This hollow link joins a robot arm's first two joints, whose axes cross at right angles. Datum lies on the second axis, x, in the plane where the two halves of that joint meet. The first axis runs along z at x = -6 mm. Its hub has a 75.97 mm spigot from z = 77 to 87, with six M3 radial threads at z = 82, at 40, 90, 140, 210, 270 and 330 degrees. The second joint's module fills 79 mm diameter up to x = 14, with its screw heads 78 mm up to x = 18, and 63 mm up to x = 29. Its output face at x = 30 has six M4 threads on a 34 mm circle, the first 30 degrees from z, a 4 mm dowel on the same circle, 60 degrees from z toward -y, and a 17.97 mm centre tube. The upper arm, a 90 mm drum, swings 115 degrees each way on the side x < 0. A 4 mm cable runs inside from hub to tube. It turns under a cap 14 mm high, which closes the drum at x = 44 with three M2 screws on an 80 mm circle, at 60, 180 and 300 degrees from z. Peak torque is 60 N·m. Forty a year, in full view.

Forty hollow, curved links a year suit sand casting. Milled from solid, each would start as a block of 94 x 90 x 132 mm, 3 kg, mostly to be cut away. A356 casts well at the 3.5 mm wall I want. Only the three ends, the boss inside and the holes are machined.

The link is half a drum of 90 mm diameter grown into an 88 mm tube. On the upper arm's side the tube is cut away, 2 mm clear of the joint plane, up to a roof that rises from about z = 50 in the middle to 74 toward the sides, so the arm can swing.

Inside, a 6 mm web with an 8 mm boss bolts to the output. A rib 16 mm wide and 10 thick runs from the boss to the drum's crest, so that a riser there can feed it. A 16 mm wide window lets the cable through. The tube's end is bored 76 mm over the spigot. Its countersunk radial screws lie in a rebate 1.2 mm deep, which a band can cover.

CAD program (build123d, mm):

```python
"""Shoulder link."""

import math
from collections import namedtuple
from functools import cache
from build123d import *

CHAMFER = 0.4  # lead-in of bores and spigots
DOWEL_LONG, DOWEL_IN, DOWEL_PLAY = 12, 7, 0.02  # a dowel is pressed so far into one piece, and slides in the other
PITCH = {1.6: 0.35, 2: 0.4, 2.5: 0.45, 3: 0.5, 4: 0.7, 5: 0.8, 6: 1.0, 8: 1.25}  # ISO coarse threads
CLEARANCE = {1.6: 1.8, 2: 2.4, 2.5: 2.9, 3: 3.4, 4: 4.5, 5: 5.5, 6: 6.6, 8: 9.0}  # ISO 273, medium
SUNK_HEAD = 2.24  # ISO 10642: head diameter over thread diameter
DRILL_POINT = 0.18  # height of a 140 degree point over its diameter
X = Vector(1, 0, 0)
Z = Vector(0, 0, 1)


def sin(degrees):
    return math.sin(math.radians(degrees))


def cos(degrees):
    return math.cos(math.radians(degrees))


def tan(degrees):
    return math.tan(math.radians(degrees))


def polar(r, angle, z=0.0):
    return Vector(r * cos(angle), r * sin(angle), z)


def bolt_circle(d, count, first=0.0, z=0.0):
    return [polar(d / 2, first + 360 * k / count, z) for k in range(count)]


def facing(origin, z_dir):
    return Plane(origin=Vector(origin), z_dir=Vector(z_dir)).location


def rod(start, along, d, length):
    return Solid.make_cylinder(d / 2, length, Plane(origin=Vector(start), z_dir=Vector(along)))


def block(x0, x1, y0, y1, z0, z1):
    return Solid.make_box(abs(x1 - x0), abs(y1 - y0), abs(z1 - z0), Plane((min(x0, x1), min(y0, y1), min(z0, z1))))


def chamfered(corners):
    """A lathe section (r, z); a third number chamfers that corner."""
    out = []
    for before, corner, after in zip(corners[-1:] + corners[:-1], corners, corners[1:] + corners[:1]):
        here = Vector(*corner[:2])
        if len(corner) == 2:
            out.append(corner)
        else:
            out += [tuple(here + (Vector(*other[:2]) - here).normalized() * corner[2])[:2] for other in (before, after)]
    return out


def outline(corners, plane=Plane.XY):
    """A face on a plane from its corners (u, v); a third number rounds that corner."""
    with BuildSketch() as sketch:
        Polygon(*[c[:2] for c in corners], align=None)
        for u, v, radius in (c for c in corners if len(c) == 3):
            fillet(sketch.vertices().sort_by_distance((u, v, 0))[0], radius)
    face = sketch.face()
    return plane * (face if face.normal_at().Z > 0 else -face)


def oblong(x0, x1, y0, y1, radius=0):
    return [(x, y, radius) if radius else (x, y) for x, y in ((x0, y0), (x1, y0), (x1, y1), (x0, y1))]


def turned(section, holes=()):
    """A lathe section revolved about z, with its drilled holes."""
    with BuildPart() as piece:
        with BuildSketch(Plane.XZ):
            Polygon(*chamfered(section), align=None)
        revolve(axis=Axis.Z)
        drill(holes)
    return piece.part


def ring(bore, outside, z0, z1):
    return [(bore / 2, z0), (outside / 2, z0), (outside / 2, z1), (bore / 2, z1)]


Bore = namedtuple("Bore", "at along d depth kind through sink")  # kind: drill, tap or ream; sink: countersink diameter


def clear(at, along, screw, depth, sunk=False):
    return Bore(Vector(at), Vector(along), CLEARANCE[screw], depth, "drill", True, SUNK_HEAD * screw + 2 * SINK_BELOW if sunk else 0)


def tapped(at, along, screw, depth, through=False):
    return Bore(Vector(at), Vector(along), screw, depth, "tap", through, 0)


def reamed(at, along, d, depth, through=True):
    return Bore(Vector(at), Vector(along), d, depth, "ream", through, 0)


def dowel_hole(at, along, d, depth=DOWEL_LONG - DOWEL_IN + 1, through=True):
    return reamed(at, along, d + DOWEL_PLAY, depth, through)


SINK_BELOW = 0.2  # a countersunk head lies so far under the face


def drilled_depth(hole):
    return hole.depth + (0 if hole.through or hole.kind == "drill" else 2 * PITCH[hole.d] if hole.kind == "tap" else 1)


def drill(holes):
    """Cuts a list of holes into the piece that is being built."""
    cutters = []
    for hole in holes:
        r, deep = hole.d / 2, drilled_depth(hole)
        core = r - PITCH[hole.d] / 2 if hole.kind == "tap" else r - 0.1 if deep > hole.depth else r
        mouth = [(hole.sink / 2, 0), (r, hole.sink / 2 - r)] if hole.sink else [(r, 0)]
        step = [(core, hole.depth), (core, deep)] if deep > hole.depth else []
        tip = deep if hole.through else deep + 2 * core * DRILL_POINT
        corners = [(0, 0), *mouth, (r, hole.depth), *step, (0, tip)]
        cutter = Solid.revolve(Face(Wire.make_polygon([(a, 0, b) for a, b in corners])), 360, Axis.Z)
        cutters.append(facing(hole.at, hole.along) * cutter)
    if cutters:
        add(cutters, mode=Mode.SUBTRACT)


Brake = namedtuple("Brake", "name d pcd disc torque watts")  # at the joint it holds more than the peak torque
SMALL_BRAKE = Brake("Brake", d=44, pcd=38, disc=34, torque=0.45, watts=5)
Size = namedtuple("Size", "name frame ratio rated peak flange seat rim pcd screw screw_length gear_screw_length nose hub hub_length out out_pcd out_screw dowel dowel_length "
                          "cam pilot plate stator stack coil gap rotor torque rpm amps lead brake")
ARM = Size("Arm", frame=20, ratio=160, rated=40, peak=60, flange=79, seat=9, rim=5, pcd=71, screw=4, screw_length=20, gear_screw_length=12, nose=63, hub=50, hub_length=8.5, out=30, out_pcd=34, out_screw=4,
           dowel=4, dowel_length=18, cam=6, pilot=55, plate=52, stator=50, stack=14, coil=4, gap=35, rotor=26, torque=0.42, rpm=5000, amps=4.7, lead=1.2, brake=SMALL_BRAKE)
WRIST = Size("Wrist", frame=14, ratio=80, rated=7.8, peak=23, flange=69, seat=7, rim=4, pcd=62, screw=3, screw_length=16, gear_screw_length=10, nose=55, hub=42, hub_length=7.5, out=24, out_pcd=28, out_screw=3,
             dowel=3, dowel_length=16, cam=4.5, pilot=55, plate=52, stator=50, stack=8, coil=4, gap=35, rotor=26, torque=0.25, rpm=3500, amps=2, lead=1.2, brake=SMALL_BRAKE)
MODULE_SCREWS, OUT_SCREW_FIRST, HOUSING_DOWEL, OUT_DOWEL = 6, 30, 30, 60
TUBE_HEAD = 18
HUB_COLLAR = 4
HUB_SPIGOT = 10
HUB_D = {ARM: 76, WRIST: 66}
HUB_SCREWS = {ARM: (40, 90, 140, 210, 270, 330), WRIST: (55, 125, 225, 315)}  # unevenly spaced, so that the next link fits one way only
BAND_THICK = 1.2


def housing_dowel(m, turn=0, z=0.0):
    return polar(m.pcd / 2, HOUSING_DOWEL + turn, z)


def hub_screw_ways(m):
    return [polar(1, angle) for angle in HUB_SCREWS[m]]


TWIST_CLOCK = -90
SEAM_GAP, LINK_WALL, NECK_GAP, LINK_DRAFT = 0.5, 3.5, 2, 1.5
SEAT_RING, WEB_RIM, LUG_D, LUG_INSET, LUG_LONG = 6, 1, 10, 3.5, 9
WEB, WEB_BOSS = {ARM: 6, WRIST: 4}, {ARM: 8, WRIST: 6}
FEED_RIB_WIDE, FEED_RIB_PROUD, BOSS_RUN_OUT = 16, 3, 0.2  # a rib on the web lets the riser on the drum's crest feed the boss
SCOOP_ROUND, SCOOP_BEVEL, NECK_BLEND, NECK_TAPER, CABLE_WINDOW = 6, 25, 4, 50, 16
CAP_SCREW_INSET = 5
CAP_SCREWS = (60, 180, 300)
Drum = namedtuple("Drum", "radius seam fold module")  # seam: along the axis from the arm's middle; fold: range each way
SHOULDER_DRUM = Drum(radius=45, seam=-6, fold=115, module=ARM)
Cap = namedtuple("Cap", "name radius high round disc")
SHOULDER_CAP = Cap("Shoulder cap", radius=45, high=14, round=11, disc=54)
Link = namedtuple("Link", "name drum motor top cap tube neck length scoop slant twist collar bevel", defaults=[HUB_COLLAR, 0])  # scoop: where the full tube begins; collar: how deep the output lies in it; bevel: where that round the scoop ends
SHOULDER_LINK = Link("Shoulder link", SHOULDER_DRUM, motor=False, top=44, cap=SHOULDER_CAP, tube=44, neck=38, length=87, scoop=50, slant=0.2, twist=ARM)


def tube_axis(link):
    return -link.drum.seam if link.motor else link.drum.seam


def seam_face(link):
    return 0 if link.motor else SEAM_GAP


def twist_seat(link):
    """Where the twist module's flange lies in a motor link."""
    return link.length + SEAM_GAP - link.collar - link.twist.out


def round_drum(radius, angle, x):
    """A point about the drum's axis; angle 0 looks along the tube."""
    return Vector(x, radius * sin(angle), radius * cos(angle))


def link_tube(link, wall, end):
    """The tube up to end, narrowing to a neck at the drum; with wall, the room in it."""
    r, waist, full = link.tube - wall, link.neck - wall, min(link.drum.radius + NECK_TAPER, link.length - HUB_SPIGOT - 4)
    with BuildPart() as tube:
        with BuildSketch(Plane.XZ):
            with BuildLine():
                Polyline((-r, full), (-r, end), (0, end), (0, 0), (-waist, 0))
                TangentArc((-r, full), (-waist, 0), tangent=(0, -1))
            make_face()
        revolve(axis=Axis.Z)
    return Pos(tube_axis(link), 0, 0) * tube.part


def link_scoop(link, wall):
    """What is cut from the tube so that the mating link can swing: a flat beside the seam, a roof, and a bevel round it."""
    roof, reach = tan(link.drum.fold - 90), 70
    flat, apex = NECK_GAP + wall, link.scoop + wall * math.hypot(1, roof, link.slant)
    side = outline([(flat, -2 * reach), (flat, apex, SCOOP_ROUND + wall), (flat - reach, apex + reach * link.slant), (flat - reach, -2 * reach)], Plane.XZ)
    halves = [Solid.extrude(side, Vector(tan(LINK_DRAFT), s, roof) * reach) for s in (-1, 1)]
    if link.bevel:
        r, spread = link.tube - wall / cos(SCOOP_BEVEL), reach * tan(SCOOP_BEVEL)
        cone = Solid.revolve(outline([(r - spread, -reach), (r + spread, -reach), (r + spread, reach)], Plane.XZ), 360, Axis.Z)
        halves += [(Pos(0, 0, link.bevel - link.scoop) * half) & (Pos(tube_axis(link), 0, link.bevel) * cone) for half in halves]
    return halves


def link_skin(link, stock=0.0):
    """The outside; with stock, longer at its three ends."""
    drum, past = link.drum, 60
    with BuildPart() as skin:
        add(link_tube(link, 0, link.length + stock))
        add(Rot(180, 0, 0) * rod((-past, 0, 0), X, 2 * drum.radius, 2 * past))
        on_drum = lambda e: all(abs(math.hypot((e @ t).Y, (e @ t).Z) - drum.radius) < 0.01 for t in (0, 0.5, 1))
        fillet([e for e in skin.edges().filter_by(GeomType.BSPLINE) if on_drum(e)], NECK_BLEND)
        add([*link_scoop(link, 0), rod((link.top, 0, 0), X, 2 * past, past)], mode=Mode.SUBTRACT)
        add(Rot(180, 0, 0) * rod((seam_face(link) - stock, 0, 0), X, 2 * drum.radius, link.top - seam_face(link) + 2 * stock))
    return skin.part


def feed_rib(link, stock):
    """From the web's boss to the crest of the drum. It ends where the boss is faced for the screw heads."""
    m, half = link.drum.module, FEED_RIB_WIDE / 2
    face = m.out + WEB_BOSS[m]
    with BuildPart() as rib:
        add(block(m.out + 2, face + FEED_RIB_PROUD, 0, link.drum.radius - LINK_WALL + WEB_RIM, -half, half))
        add(rod((face + stock, 0, 0), X, m.hub + 2 * (BOSS_RUN_OUT - stock), FEED_RIB_PROUD), mode=Mode.SUBTRACT)
    return rib.part


def link_room(link, stock=0.0):
    """The hollow; with stock, as the core leaves it."""
    drum, m, c, past = link.drum, link.drum.module, tube_axis(link), 12
    inner = 2 * (drum.radius - LINK_WALL)
    with BuildPart() as room:
        if link.motor:
            seat = twist_seat(link)
            add(link_tube(link, LINK_WALL, seat - SEAT_RING).cut(*link_scoop(link, LINK_WALL)))
            add(rod((0, 0, 0), X, inner + 2, SEAT_RING), mode=Mode.SUBTRACT)
            add(rod((SEAT_RING, 0, 0), X, inner, link.top + past - SEAT_RING))
            add(rod((-past, 0, 0), X, m.pilot - 2 * stock, past + SEAT_RING + 1))
            add(rod((c, 0, seat - SEAT_RING - 1), Z, link.twist.pilot - 2 * stock, SEAT_RING + 2 + stock))
            add(rod((c, 0, seat + stock), Z, 2 * (link.tube - LINK_WALL - stock), link.length + past - seat - stock))
        else:
            add(rod((-past, 0, 0), X, inner, link.top + 2 * past))
            add(link_tube(link, LINK_WALL, link.length - HUB_SPIGOT - 0.3).cut(*link_scoop(link, LINK_WALL), block(-99, 99, -99, 99, -1, m.hub / 2 - 3)))
            window = Solid.extrude(outline(oblong(-CABLE_WINDOW / 2, CABLE_WINDOW / 2, m.hub / 2 - 1, inner, 4), Plane.YZ.offset(m.out)), X * WEB_BOSS[m])
            add(rod((m.out + 1, 0, 0), X, inner + 2 * WEB_RIM, WEB[m]).cut(window), mode=Mode.SUBTRACT)  # web, with a window toward the neck
            add(rod((m.out - stock, 0, 0), X, m.hub, WEB_BOSS[m] + 2 * stock), mode=Mode.SUBTRACT)
            add(feed_rib(link, stock), mode=Mode.SUBTRACT)
            add(rod((c, 0, link.length - HUB_SPIGOT - 0.7), Z, HUB_D[link.twist] - 2 * stock, HUB_SPIGOT + past))
        root = link.top - LUG_LONG if link.motor else m.out + WEB[m]
        add([rod(round_drum(drum.radius - LUG_INSET, a, root), X, LUG_D, link.top - root + 1.2 * stock) for a in CAP_SCREWS], mode=Mode.SUBTRACT)
    return room.part


def link_holes(link):
    drum, m, c = link.drum, link.drum.module, tube_axis(link)
    holes = [tapped(round_drum(drum.radius - CAP_SCREW_INSET, a, link.top), -X, 2, 6) for a in CAP_SCREWS]
    if link.motor:
        holes += [tapped(round_drum(m.pcd / 2, 60 * k, 0), X, m.screw, SEAT_RING, True) for k in range(MODULE_SCREWS)]
        holes += [dowel_hole(round_drum(m.pcd / 2, HOUSING_DOWEL + 180, 0), X, m.dowel, SEAT_RING), dowel_hole(housing_dowel(link.twist, TWIST_CLOCK, twist_seat(link)) + X * c, -Z, link.twist.dowel, SEAT_RING)]
        return holes + [tapped(p + X * c, -Z, link.twist.screw, SEAT_RING, True) for p in bolt_circle(link.twist.pcd, MODULE_SCREWS, TWIST_CLOCK, twist_seat(link))]
    holes += [clear(round_drum(m.out_pcd / 2, OUT_SCREW_FIRST + 60 * k, m.out), X, m.out_screw, WEB_BOSS[m]) for k in range(MODULE_SCREWS)]
    holes += [dowel_hole(round_drum(m.out_pcd / 2, -OUT_DOWEL, m.out), X, m.dowel, WEB_BOSS[m])]
    under = link.tube - BAND_THICK
    return holes + [clear(w * under + Vector(c, 0, link.length - HUB_SPIGOT / 2), -w, 3, under - HUB_D[link.twist] / 2 + 0.3, True) for w in hub_screw_ways(link.twist)]


def lead_in(at, along, d):
    return Solid.make_cone(d / 2 + CHAMFER, d / 2, CHAMFER, Plane(origin=Vector(at), z_dir=Vector(along)))


@cache
def make_link(link):
    m, c = link.drum.module, tube_axis(link)
    with BuildPart() as casting:
        add(link_skin(link))
        add(link_room(link), mode=Mode.SUBTRACT)
        if link.motor:
            add([lead_in((0, 0, 0), X, m.pilot), lead_in((c, 0, twist_seat(link)), -Z, link.twist.pilot)], mode=Mode.SUBTRACT)
        else:
            add([rod((m.out, 0, 0), X, TUBE_HEAD, WEB_BOSS[m]), lead_in((m.out, 0, 0), X, TUBE_HEAD), lead_in((c, 0, link.length), -Z, HUB_D[link.twist])], mode=Mode.SUBTRACT)
            with Locations((c, 0, link.length - HUB_SPIGOT)):  # rebate for the band
                add(turned(ring(2 * (link.tube - BAND_THICK), 2 * link.tube + 1, 0, HUB_SPIGOT + 1)), mode=Mode.SUBTRACT)
        drill(link_holes(link))
    return casting.part


result = make_link(SHOULDER_LINK)
```
